A side brush sweeps dust toward the suction slot of a robot vacuum. This part holds its bristles and joins them to the drive. Datum: the brush axis at floor level, z up; mm.

- Spindle from above: a hexagon 5 across flats, from z 15.7 down to 10.5, with a thread hole for a 2.6 screw in its end.
- Chassis above: underside at z 13, with a recess 29 across and up to z 16 round the spindle.
- Bristles: bought nylon tufts, 54 long, with flat roots 4.4 x 1.4. Their tips must reach 70 from the axis and press lightly on the floor.
- Rigid parts stay at least 3.5 above the floor.
- Peak torque 0.05 N m, at 160 rpm; hair and grit everywhere.
- The owner changes it with a screwdriver.
- 120,000 a year, two per robot.

Tufts that are glued in would work loose, so I mould the hub over their roots. That alone isn't enough: polypropylene doesn't bond to nylon, so only shrinkage and friction would grip a smooth, straight root, and wound-up hair could pull the tuft out. I therefore order the tufts with a 2 mm hole through the flat of each root, its centre 3 mm from the inner end, which leaves 1.2 mm of nylon on either side. The polypropylene fills the hole with a pin that joins the arm's upper and lower walls and locks the root. Polypropylene suits this: it is tough, and its arms stand a knock against a door sill. A chair leg meets only the bristles, as the arms end under the robot, almost 14 mm inside its bumper.

Three arms, 6.5 mm wide and 3.2 mm thick, slope down by 15° and end 22.5 mm from the axis, 4 mm above the floor. Each grips almost 7 mm of root. At that slope a free tuft would end 7 mm below the floor, so the floor bends it and keeps it pressed down.

The drive is a 5.1 mm hexagonal socket. The screw only holds the hub on: its head lies in a recess from below, under a 1.5 mm web that bears on the spindle's end.

The body is a cup 25 mm across. Its rim stands up to z 14, 1 mm into the chassis recess, so hair has no straight way to the spindle. The cup also keeps the walls thin enough to mould evenly.

The model, in build123d:

```python
"""Brush hub."""

from functools import cache
from math import cos, pi, radians, sin, tan
from build123d import *

LEFT, RIGHT = SIDES = (1, -1)
WALL = 2
THIN = 1.6
DRAFT = 0.6
CLEAR_D = 2.9
SEAM_ANGLE = 135
BRUSH_ARMS = 3
HUB_R = 12.5
BRUSH_ARM_R = 22.5
BRUSH_ARM_W = 6.5
DISH_Z = 13
SEAT_Z = 16
HUB_Z = 6
TUFT_Z, TUFT_RAKE, TUFT_ROOT_R, TUFT_W, TUFT_T = 8.3, 15, 16, 4.4, 1.4  # free, the tips stand 7 lower than the floor lets them
TUFT_HOLE_D, TUFT_HOLE_X = 2, 3  # through each root, so far from its inner end; the hub fills it and so locks the tuft
BRUSH_HEX = 5
HUB_SEAT_Z = 9


def polar(r, angle, centre=(0, 0)):
    return centre[0] + r * cos(radians(angle)), centre[1] + r * sin(radians(angle))


def lean(height, draft=DRAFT):
    return height * tan(radians(draft))


def poly(*corners):
    """A polygon; a third number at a corner is its radius."""
    points = [c[:2] for c in corners]
    if sum(a[0] * b[1] - a[1] * b[0] for a, b in zip(points, points[1:] + points[:1])) < 0:
        points.reverse()
    with BuildSketch() as sketch:
        Polygon(*points, align=None)
        for x, y, radius in (c for c in corners if len(c) > 2 and c[2]):
            fillet(sketch.vertices().sort_by_distance((x, y, 0))[0], radius)
    return sketch.sketch


def rect(x0, x1, y0, y1, r=0):
    return poly((x0, y0, r), (x1, y0, r), (x1, y1, r), (x0, y1, r))


def discs(points, d):
    with BuildSketch() as sketch:
        with Locations(*points):
            Circle(d / 2)
    return sketch.sketch


def hexagon(flats):
    return poly(*[polar(flats / 2 / cos(pi / 6), 60 * k) for k in range(6)])


def prism(outline, z0, z1, draft=DRAFT, on=Plane.XY):
    """The outline at z0, extruded to z1 and narrowing by the draft, on one plane or on each of a list."""
    way, solids = Vector(0, 0, z1 - z0), []
    for face in outline.faces():
        solid = Solid.extrude(face.moved(Location((0, 0, z0))), way)
        if draft:
            sides = [f for f in solid.faces() if abs(f.normal_at().Z) < 0.01]
            solid = solid.draft(sides, Plane((0, 0, z0), z_dir=way), draft)
        solids += [solid.moved(plane.location) for plane in (on if isinstance(on, list) else [on])]
    return solids


def pad(outline, z0, z1, draft=DRAFT, on=Plane.XY):
    add(prism(outline, z0, z1, draft, on))


def pocket(outline, z0, z1, draft=DRAFT, on=Plane.XY):
    add(prism(outline, z0, z1, draft, on), mode=Mode.SUBTRACT)


def holes(points, d, z0, z1, on=Plane.XY):
    pocket(discs(points, d), z0, z1, 0, on)


def turned(*profile, at=((0, 0),), mode=Mode.ADD):
    """A profile of (r, z) corners, revolved about upright axes."""
    solid = Solid.revolve(poly(*profile).face().moved(Plane.XZ.location), 360, Axis.Z).rotate(Axis.Z, SEAM_ANGLE)
    add([solid.moved(Location((x, y, 0))) for x, y in at], mode=mode)


def tuft_frame(k=0):
    """On the hub's rim: x runs outward and down along an arm."""
    return Plane(Rot(Z=360 * k / BRUSH_ARMS) * Pos(HUB_R, 0, TUFT_Z) * Rot(Y=TUFT_RAKE))


def tuft_z(r):
    return TUFT_Z - lean(r - HUB_R, TUFT_RAKE)


def tuft_roots(reach, frames):
    x = TUFT_ROOT_R - HUB_R
    root = rect(x, reach - HUB_R, -TUFT_W / 2, TUFT_W / 2) - discs([(x + TUFT_HOLE_X, 0)], TUFT_HOLE_D)
    return prism(root, -TUFT_T / 2, TUFT_T / 2, 0, frames)


@cache
def make_brush_hub(pockets=True):
    frames, top, floor = [tuft_frame(k) for k in range(BRUSH_ARMS)], SEAT_Z - 0.3, HUB_Z + WALL
    with BuildPart() as hub:
        for way in SIDES:
            pad(rect(-2, BRUSH_ARM_R, -BRUSH_ARM_W / 2, BRUSH_ARM_W / 2), 0, way * THIN, 2, frames)
        end_z = tuft_z(BRUSH_ARM_R)
        turned((HUB_R - 1.2, 0), (BRUSH_ARM_R - 0.2, 0), (BRUSH_ARM_R, end_z), (BRUSH_ARM_R - 0.4, SEAT_Z), (HUB_R - 1.2, SEAT_Z), mode=Mode.INTERSECT)
        turned((4.4, HUB_Z), (HUB_R - 3.5, HUB_Z, 6), (HUB_R - 0.1, TUFT_Z - 0.9, 0.7), (HUB_R, TUFT_Z), (HUB_R - 0.1, DISH_Z + 1), (HUB_R - 1.5, DISH_Z + 1), (HUB_R - 1.7, floor + 1.2), (HUB_R - 4, floor),
               (6, floor), (5.9, HUB_SEAT_Z + 1.5), (4.6, HUB_SEAT_Z + 1.5), (4.5, top), (0, top), (0, HUB_SEAT_Z), (4.3, HUB_SEAT_Z))
        if pockets:
            add(tuft_roots(BRUSH_ARM_R + 2, frames), mode=Mode.SUBTRACT)
        pocket(hexagon(BRUSH_HEX + 0.1), top, HUB_SEAT_Z + 1.5)
        holes([(0, 0)], CLEAR_D, HUB_SEAT_Z, SEAT_Z)
    return hub.part


result = make_brush_hub()
```
